Two moving parts of a breaker's switching mechanism need one common stop between its side plates. Measure from the mechanism's mid-plane and the stop's own axis.

- Side plates: steel, 1.2 mm thick, inner faces 13.8 mm to each side, each with a 4 mm hole on the axis. The stop must also hold them at that distance.
- Cradle: a hardened 2 mm plate on the mid-plane. It strikes the stop at every trip, thrown by the main springs, and must come to rest 3 mm from the axis.
- Handle yoke: two steel cheeks, 12.1 to 13.6 mm out, also stopped 3 mm from the axis when the handle is at ON. With 120 N on the grip, 40 mm from the pivot, and 104 N in each of two springs acting at 4.8 mm, they press with (120 × 40 + 2 × 104 × 4.8) / 13.5 = 430 N, or 215 N each.

The mechanism is closed in and never serviced. We build 200,000 a year.

Both stopping faces lie 3 mm from the axis, so a plain round pin of 6 mm serves both, whichever way it is turned.

Each end steps down to a 4 mm tenon. The shoulders are 27.6 mm apart and hold the side plates at their distance; the tenons are riveted over outside, into heads 5.4 mm across. Before riveting a tenon measures 3.9 mm, so that it slips into its hole and then swells to fill it.

The yoke's cheeks press close to the plates, so they hardly bend the pin. Each tenon takes 215 / 12.6 = 17 MPa in shear and bears on its plate with 215 / (4 × 1.2) = 45 MPa, little for steel.

The cradle's blows fall on one narrow line in the middle and would dent a soft pin. 16MnCr5, case-hardened, gives a hard skin over a tough core, with the ends left soft for riveting. Cold heading forms the steps without cutting, which suits 200,000 a year. Blackening finishes it.

The part in OpenSCAD (millimetres):

```openscad
// Stop pin.

$fn = 96;

CHEEK_T = 1.2;
CHEEK_X = 13.8;
PIN_HEAD = [0.7, 0.5];  // overhang, height
STOP_D = 6;
STOP_TENON = 4;

half = CHEEK_X;
sheet = CHEEK_T;
d = STOP_D;
tenon = STOP_TENON;

head = tenon + 2 * PIN_HEAD[0];
high = PIN_HEAD[1];

union() {
    cylinder(d = d, h = 2 * half, center = true);

    // tenons, run halfway into the heads
    cylinder(d = tenon, h = 2 * (half + sheet) + high, center = true);

    // riveted heads
    for (s = [-1, 1])
        translate([0, 0, s * (half + sheet + high / 2)])
            cylinder(d = head, h = high, center = true);
}
```
